A holding brake clamps this disc between a fixed steel plate and a steel armature, and so locks a shaft.

- Clamping force 467 N; at least 8.3 N m must be held, also with worn or damp faces.
- With the brake released, plate and armature stand 4.15 mm apart, and 0.15 mm of that must remain free.
- The disc is driven by a hub with 22 straight-sided teeth at 20°, 35 mm over the tips and 31 mm at the roots, and slides along it. The hub enters blind from the front, at assembly.
- Three spacers of 8 mm stand round the disc on a 90 mm circle.
- Plate bore 44 mm, armature bore 38 mm.
- Up to 4,000 r/min when released; 100 °C.
- 20,000 a year.

Holding torque grows with radius, so the lining goes as far out as the spacers allow. They leave a circle of 82 mm, and the disc is 81. Raised rings from 72 mm outward give a mean radius of 38 mm: 2 × 0.35 × 467 × 0.038 = 12.4 N m. With friction down to 0.25 it is still 8.9 N m when new. 0.15 mm of wear takes 25 N off the springs, and the worn disc holds 2 × 0.25 × 442 × 0.038 = 8.4 N m. Wider rings, from 66 mm outward, would have a mean radius of 37 mm and hold 8.2 N m when worn, just short.

The whole disc is phenolic friction compound, pressed hot with its teeth. That saves a steel carrier and a bonded joint. Both linings are then faced to 4.00 mm, because this thickness sets the air gap. The centre is 3 mm thick and stays clear of the steel.

At 12.4 N m the 22 teeth carry about 34 N each. They have 0.05 mm of play per flank, so that the disc slides freely. On the front side the teeth are pointed, to find the hub's gaps when it enters unseen.

The part in CadQuery (millimetres):

```python
"""Friction disc."""

import math
import cadquery as cq

disc_t = 4
disc_d, lining_bore, disc_web_t, lining_stock = 81, 72, 3, 0.2  # the spacers keep the loose disc within 1 of the axis
hub_teeth = 22
hub_root = 31
hub_tip = 35
hub_play = 0.05
tooth_lead = 0.5


def polar(r, angle):
    return r * math.cos(math.radians(angle)), r * math.sin(math.radians(angle))


def turned_by(spot, angle):
    return polar(math.hypot(*spot), math.degrees(math.atan2(spot[1], spot[0])) + angle)


def lean(depth, angle):
    return depth * math.tan(math.radians(angle))


def outline(points, z):
    return cq.Wire.makePolygon([cq.Vector(x, y, z) for x, y in points], close=True)


def spline_points(root, tip, play):
    """Straight flanks of 20 degrees about the hub's pitch circle, moved out by the play."""
    pitch_r = (hub_root + hub_tip) / 4
    wide = lambda r: math.pi * pitch_r / hub_teeth / 2 + play - lean(r - pitch_r, 20)
    tooth = [(root / 2, -wide(root / 2)), (tip / 2, -wide(tip / 2)), (tip / 2, wide(tip / 2)), (root / 2, wide(root / 2))]
    return [turned_by(p, 90 + 360 * k / hub_teeth) for k in range(hub_teeth) for p in tooth]


def cast_friction_disc():
    step = (disc_t - disc_web_t) / 2
    front = [(0, step), (lining_bore / 2 - step, step), (lining_bore / 2 + lining_stock, -lining_stock), (disc_d / 2 - 0.1, -lining_stock)]
    section = [*front, (disc_d / 2, disc_t / 2), *[(r, disc_t - z) for r, z in reversed(front)]]
    disc = cq.Workplane("XZ").polyline(section).close().revolve(360, (0, 0, 0), (0, 1, 0))
    spline = spline_points(hub_root + 0.6, hub_tip + 0.6, hub_play)
    disc = disc.cut(cq.Workplane("XY").polyline(spline).close().extrude(disc_t))
    # The teeth are pointed toward the hub
    mouth = spline_points(hub_root + 0.6 + 2 * tooth_lead, hub_tip + 0.6 + tooth_lead, hub_play + tooth_lead)
    lead = cq.Solid.makeLoft([outline(mouth, step), outline(spline, step + 1.5 * tooth_lead)], True)
    return disc.cut(cq.Workplane(obj=lead))


result = cast_friction_disc().intersect(cq.Workplane("XY").circle(disc_d).extrude(disc_t))
```
